In the lower die of a coin cell press, a sprung ring locates the cell. This part keeps the ring in the die and sets its upper position. Heights in mm from the top face of the die's body.

- The body is 45 across, with a thread M40 x 1, 7 deep.
- The ring's barrel, 30.5 across, slides up and down through this part without touching.
- The ring's flange, 38 across, must be stopped with its upper face 5.5 below the datum.
- The spring pushes with less than 10 N.
- The upper die follows the ring down to 8.7 above the datum.
- It is taken off for cleaning; electrolyte and ethanol reach it.
- 300 a year are needed.

Ten newtons is nothing for an M40 thread, so position and corrosion decide this part. 304 stainless is enough, turned in one piece.

The threaded shank is 5.5 long, so its end face is the ring's stop, and the shoulder above it seats on the body and sets the height. The thread ends in a 1.5 wide groove at that shoulder, so it can screw right home. The bore is 30.7, which leaves 0.1 a side round the ring's barrel, and its lower edge is chamfered 0.5.

The head is 45.5 across and 5 thick. That leaves 3.7 below the lowest position of the upper die.

The part in CadQuery (millimetres):

```python
"""Die lid."""

import cadquery as cq

LOOSE = 0.1
EDGE = 0.5  # chamfer
FINE_EDGE = 0.3
PORT_PITCH = 1
RUN_OUT = {0.75: 1, 1: 1.5, 1.5: 2.5, 2: 4}  # by pitch: length of the groove in which a thread ends
UNDER_ROOT = {0.75: 0.6, 1: 0.8, 1.5: 1.15, 2: 1.5}  # by pitch: depth of that groove, and the chamfer at the tip
LID_D = 45.5
LID_T = 5
RING_D = 30.5
LID_BORE = RING_D + 2 * LOOSE
LID_M = 40
LID_SHANK = 5.5

# flange
lid = cq.Workplane("XY").circle(LID_D / 2).extrude(LID_T).faces("<Z").edges().chamfer(EDGE)

# groove in which the thread ends, then the threaded shank
lid = (
    lid.faces("<Z")
    .workplane()
    .circle(LID_M / 2 - UNDER_ROOT[PORT_PITCH])
    .extrude(RUN_OUT[PORT_PITCH])
    .faces("<Z")
    .workplane()
    .circle(LID_M / 2)
    .extrude(LID_SHANK - RUN_OUT[PORT_PITCH])
    .faces("<Z")
    .edges()
    .chamfer(UNDER_ROOT[PORT_PITCH])
)

# bore
lid = lid.faces(">Z").workplane().hole(LID_BORE)
lid = lid.faces("<Z").edges(cq.selectors.RadiusNthSelector(0)).chamfer(EDGE)
lid = lid.faces(">Z").edges().chamfer(FINE_EDGE)

result = lid
```
